Five small gear motors lie side by side in a prosthetic hand, and one cover must keep them in their tray, dry and indoors for the most part, in 100 hands a year. From the wrist centre, with x to the fingers, y to the thumb and z to the back, their gearboxes are 10 mm wide, span x 42 to 51 with tops at z 6.75, and stand at y −20, −9, 2, 13 and 24, each with a 12 mm round can, flattened to 10 mm at its sides, behind it and up to 44 N mm of reaction; the tray rises to z 4.5 between them and has M2 threads at (48, 32) and (48, −28) on z 6.75. Worms turn in front from x 52 to 67, up to z 4.5, fifteen loose leads, 0.9 mm thick or more, pass overhead, a circuit board limits the height to z 17, and the front wall of the hand's back lid stands at x 60.9 to 62.7, down to z 5.

Two screws 60 mm apart have to hold down five gearboxes, so the middle must not bow. The plate is 2.5 mm thick. Along its front edge runs a rib 2.4 mm wide that brings the height to 8 mm, which makes it several times stiffer than the plate alone and still stays under the board.

The motors could also creep backward. Behind each gearbox the cover reaches down to z 4.75 and is hollowed for the round can, with 0.25 mm of play. What is left are small teeth behind the gearbox's square corners, 0.1 mm clear.

In front of the rib a 1.2 mm apron runs 6.6 mm forward, over the worms' hubs and part of their threads, to keep slack leads off them. It ends 0.6 mm short of the lid's front wall, a gap too narrow for a lead, and no lead lies beyond that wall.

It is printed in PA12 powder, which forms the hollows and teeth without support.

The part in build123d (millimetres):

```python
"""Motor cover."""

from functools import cache
from build123d import *

PLAY = 0.25  # beside printed faces that move or slip in
M2, M25, M3, M4 = 2, 2.5, 3, 4
CLEAR = {M2: 2.4, M25: 2.9, M3: 3.4, M4: 4.5}
HEAD = {M2: (4, 1.6), M25: (5, 2.1), M3: (5.6, 2.4), M4: (8, 3.1)}  # ISO 7045 pan heads
MOTOR_HIGH = 12
MOTOR_WIDE = 10
MOTOR_GEARS = 9
MOTOR_CAN = 15
MOTOR_X, MOTOR_Y, MOTOR_Z, MOTOR_PITCH = 51, 2, 0.75, 11
LANES = {name: MOTOR_Y + k * MOTOR_PITCH for name, k in (("index", 2), ("middle", 0), ("ring", -1), ("little", -2), ("thumb", 1))}
MOTORS = {name: Pos(MOTOR_X, y, MOTOR_Z) * Rot(0, 90, 0) for name, y in LANES.items()}
SLED_Z = -7.75
SLED_TOP = 4.5
SLED_HALF = 32.6
MOTOR_PLAY = 0.1
POST_X = 45
COVER_X, COVER_RIB, APRON = (39.5, MOTOR_X + 0.3), (2.4, 5.5), (9, 1.2)  # the apron keeps the leads off the worms
GRIP = 2.5
SLED_SCREWS, COVER_SCREWS = ([Pos(x, MOTOR_Y + side * 30, z) for side in (-1, 1)] for x, z in ((41.3, SLED_Z), (48, MOTOR_Z + MOTOR_HIGH / 2)))
LOW = (Align.CENTER, Align.CENTER, Align.MIN)
HIGH = (Align.CENTER, Align.CENTER, Align.MAX)


def block(xs, ys, zs):
    """A box between two values on each axis."""
    return Solid.make_box(xs[1] - xs[0], ys[1] - ys[0], zs[1] - zs[0], Plane((xs[0], ys[0], zs[0])))


def screw_holes(frames, size, grip, reach=40, clear=CLEAR):
    """Clearance holes, counterbored above the grip."""
    with Locations(*frames):
        Cylinder(clear[size] / 2, 2 * grip + 0.2, mode=Mode.SUBTRACT)
        with Locations((0, 0, grip)):
            Cylinder(HEAD[size][0] / 2 + 0.3, reach, align=LOW, mode=Mode.SUBTRACT)


def both_of(half):
    """From one side of the middle motor to the other."""
    return MOTOR_Y - half, MOTOR_Y + half


@cache
def make_motor_cover():
    """It holds the gearboxes down, and its teeth stand behind their corners."""
    top, (rear, front) = COVER_SCREWS[0].position.Z, COVER_X
    motors, back = both_of(2 * MOTOR_PITCH + MOTOR_WIDE / 2), MOTOR_X - MOTOR_GEARS - MOTOR_PLAY
    with BuildPart() as cover:
        add(block(COVER_X, motors, (top, top + GRIP)))
        add(block((POST_X, front), both_of(SLED_HALF), (top, top + GRIP)))
        add(block((front, front + COVER_RIB[0]), motors, (top, top + GRIP + COVER_RIB[1])))
        add(block((front, front + APRON[0]), motors, (top, top + APRON[1])))
        add(block((rear, back), motors, (SLED_TOP + PLAY, top)))
        with Locations(*[f * Pos(0, 0, back - MOTOR_X) for f in MOTORS.values()]):
            Cylinder(MOTOR_HIGH / 2 + PLAY, MOTOR_CAN, align=HIGH, mode=Mode.SUBTRACT)
        screw_holes(COVER_SCREWS, M2, GRIP)
    return cover.part


result = make_motor_cover()
```
